A regulator's rubber diaphragm needs a stiff backing that passes the load spring's force to it. Heights are from the rubber's dry face.

- The rubber is free over 46 mm. Delivery pressure should act on it over an effective diameter of about 37 mm.
- The load spring, 25 mm outside with 4 mm wire, presses with up to 448 N and must stay centred.
- A brass rivet with a 4 mm shank and a 6 mm shoulder under the rubber's dry face holds the part. Its head, 6 mm across, is formed on the spring's side, inside the spring. The grip there is 2 mm.
- Eight ribs in the housing reach inward to a radius of 13.8 mm, with their ends 5.6 mm above the datum. They must stop the part after 1 mm of outward travel.
- Delivery pressure can reach 9 bar in a fault, and 13.5 bar in a proof test with the spring slack.
- Room air, some damp. 20,000 a year.

The spring wants a flat seat and the ribs want a rim 4.6 mm high. One dished pressing gives both. It is blanked from 2 mm DC01 steel, which fits the rivet's grip, and zinc plated against damp.

The floor is 28.5 mm across to the bend. Midway between that and the 46 mm of free rubber lies the 37 mm asked for. Inside the 3 mm bend the flat part is about 25.6 mm across, so the 25 mm spring just fits and the rising rim centres it.

The rim slopes at 40° out to 34 mm. Its upper edge stands 4.6 mm high and meets the ribs after 1 mm. The slope also leads the rubber away without a sharp edge.

The 4.1 mm hole fits the rivet's shank. Its edge is the weak spot: I estimate 194 MPa in the proof test against a yield of 200, which has to be tested.

CAD program (FreeCAD, mm):

```python
"""Diaphragm plate."""

from math import cos, radians, sin, tan

import FreeCAD as App
import Part
from FreeCAD import Vector

PLATE_D, PLATE_HOLE, PLATE_T, PLATE_FLOOR_D, PLATE_SLOPE, PLATE_BEND = 34, 4.1, 2, 28.5, 40, 3

slope = radians(PLATE_SLOPE)
r_in, r_out = PLATE_BEND, PLATE_BEND + PLATE_T

# Centre of the bend, above the floor
bend_x = PLATE_FLOOR_D / 2 - (PLATE_BEND + PLATE_T / 2) * tan(slope / 2)
bend_z = r_out

# Height of the sloped sheet's middle and half its upright thickness at the rim
rim_z = PLATE_T / 2 + (PLATE_D - PLATE_FLOOR_D) / 2 * tan(slope)
rim_half = PLATE_T / 2 / cos(slope)


def on_bend(r, angle):
    """Point on the bend at radius r, turned by angle from straight down."""
    return Vector(bend_x + r * sin(angle), 0, bend_z - r * cos(angle))


outer = Part.Arc(on_bend(r_out, 0), on_bend(r_out, slope / 2), on_bend(r_out, slope)).toShape()
rim = Part.makePolygon([
    on_bend(r_out, slope),
    Vector(PLATE_D / 2, 0, rim_z - rim_half),
    Vector(PLATE_D / 2, 0, rim_z + rim_half),
    on_bend(r_in, slope),
])
inner = Part.Arc(on_bend(r_in, slope), on_bend(r_in, slope / 2), on_bend(r_in, 0)).toShape()
floor = Part.makePolygon([
    on_bend(r_in, 0),
    Vector(PLATE_HOLE / 2, 0, PLATE_T),
    Vector(PLATE_HOLE / 2, 0, 0),
    on_bend(r_out, 0),
])

profile = Part.Face(Part.Wire([outer] + rim.Edges + [inner] + floor.Edges))
result = profile.revolve(Vector(0, 0, 0), Vector(0, 0, 1), 360)
Part.show(result)
```
